Design the piece that carries a brushless motor at the end of a small quadcopter's arm. Datum: the motor's axis, with the piece's underside at z = 0 and the arm coming from −x.

- Arm: a 3 mm carbon rod, bonded in, axis at z 2.8, ending 1.7 mm before the motor's axis. While the bond cures, the underside lies on a flat plate, which sets the motor upright.
- Motor: four M1.6 threads, 2 mm deep, on an 8.5 mm circle at 45° to the rod. The screws come from below, 7 mm long, with heads 4 mm across.
- The 1.5 mm motor shaft ends 0.1 mm above the mounting face. When a propeller is pressed on, a 1.5 mm pin from below must back the shaft.
- Crash loads at the motor: 10 N upwards, 20 N sideways.
- Quantity: 160 a year, for outdoor use in dry weather.

The screws set the height: 7 mm of screw through 5.4 mm of mount leaves 1.6 mm in the motor's 2 mm threads.

It is printed solid in PETG filament with the motor's face on the bed, so that this face comes out flat. The rod socket, the screw holes and the middle hole are drilled in one jig.

Round each screw the outline stays at least 2.2 mm from its centre, which just carries the 4 mm head, and coves between the screws save material. Towards the arm the body runs back 8.4 mm, which gives the rod 6.7 mm of socket. At 20 N sideways the rod presses it with only about 5.5 MPa. The thinnest walls are 0.55 mm, between socket and screw holes.

A 1.8 mm hole on the axis lets the pin through to the shaft. Its 3 mm countersink gives room round the shaft's end. The socket's drill point just breaks into this hole, which vents the epoxy; it must be wiped out before it sets.

The part in FreeCAD (millimetres):

```python
"""Motor mount. The motor's axis is the Z axis, and the rod comes from -x."""

import math
import FreeCAD as App
import Part
from FreeCAD import Vector

M16_CLEAR = 1.8
DRILL_POINT = 118
ARM_L = 45.5
ROD_L = 41
ROD_FROM = 2.8
ROD_UP = 2.8
SOCKET_D = 3.1
MOUNT_H, MOUNT_BACK, MOUNT_BACK_R, MOUNT_LOBE_R, MOUNT_COVE_R = 5.4, 8.4, 2.8, 2.2, 1.4
RELIEF_D = 3  # a countersink gives room for the shaft's end
ANVIL_HOLE = 1.8  # lets a 1.5 pin back the shaft while a propeller is pressed on
MOTOR_PCD = 8.5
LUG = MOTOR_PCD / 2 * math.sqrt(0.5)
LUGS = [(u * LUG, v * LUG) for u in (1, -1) for v in (1, -1)]


def polar(r, angle):
    return r * math.cos(math.radians(angle)), r * math.sin(math.radians(angle))


def turned(points):
    """A section (radius, height) to revolve about Z."""
    corners = [Vector(r, 0, z) for r, z in points]
    return Part.Face(Part.makePolygon(corners + corners[:1]))


def rod_socket(depth):
    """A drilled socket with a lead-in, from z = 0 inward."""
    r = SOCKET_D / 2
    section = turned([(0, 0), (r + 0.3, 0), (r, 0.3), (r, depth), (0, depth + r / math.tan(math.radians(DRILL_POINT / 2)))])
    return section.revolve(Vector(0, 0, 0), Vector(0, 0, 1), 360)


def line(*points):
    return Part.LineSegment(*[Vector(x, y, 0) for x, y in points]).toShape()


def arc(*points):
    return Part.Arc(*[Vector(x, y, 0) for x, y in points]).toShape()


half = LUG + MOUNT_LOBE_R
lean = math.degrees(math.asin(LUG / (MOUNT_LOBE_R + MOUNT_COVE_R)))
out, along = LUG + polar(MOUNT_LOBE_R, lean)[0], LUG - polar(MOUNT_LOBE_R, lean)[1]  # where a cove meets a lobe
cove = LUG + polar(MOUNT_LOBE_R + MOUNT_COVE_R, lean)[0] - MOUNT_COVE_R  # the bottom of a cove
lobe_x, lobe_y = polar(MOUNT_LOBE_R, 90 - lean / 2)
back_x, back_y = MOUNT_BACK - MOUNT_BACK_R, half - MOUNT_BACK_R  # centre of a back corner
bend = MOUNT_BACK_R * math.sqrt(0.5)

front = arc((out, -along), (cove, 0), (out, along))
back = line((-MOUNT_BACK, back_y), (-MOUNT_BACK, -back_y))
sides = []
for s in (1, -1):
    sides.append([
        arc((out, s * along), (half, s * LUG), (along, s * out)),
        arc((along, s * out), (0, s * cove), (-along, s * out)),
        arc((-along, s * out), (-LUG + lobe_x, s * (LUG + lobe_y)), (-LUG, s * half)),
        line((-LUG, s * half), (-back_x, s * half)),
        arc((-back_x, s * half), (-back_x - bend, s * (back_y + bend)), (-MOUNT_BACK, s * back_y)),
    ])
outline = Part.Wire([front] + sides[0] + [back] + sides[1][::-1])
mount = Part.Face(outline).extrude(Vector(0, 0, MOUNT_H))

for x, y in LUGS:  # 4 x M1.6 on 8.5
    mount = mount.cut(Part.makeCylinder(M16_CLEAR / 2, MOUNT_H, Vector(x, y, 0)))

mount = mount.cut(Part.makeCylinder(ANVIL_HOLE / 2, MOUNT_H))
mount = mount.cut(Part.makeCone(0, RELIEF_D / 2, RELIEF_D / 2, Vector(0, 0, MOUNT_H - RELIEF_D / 2)))

socket = rod_socket(ROD_FROM + ROD_L - ARM_L + MOUNT_BACK)
socket.Placement = App.Placement(Vector(-MOUNT_BACK, 0, ROD_UP), App.Rotation(Vector(0, 1, 0), 90))
mount = mount.cut(socket)

result = mount
Part.show(result)
```
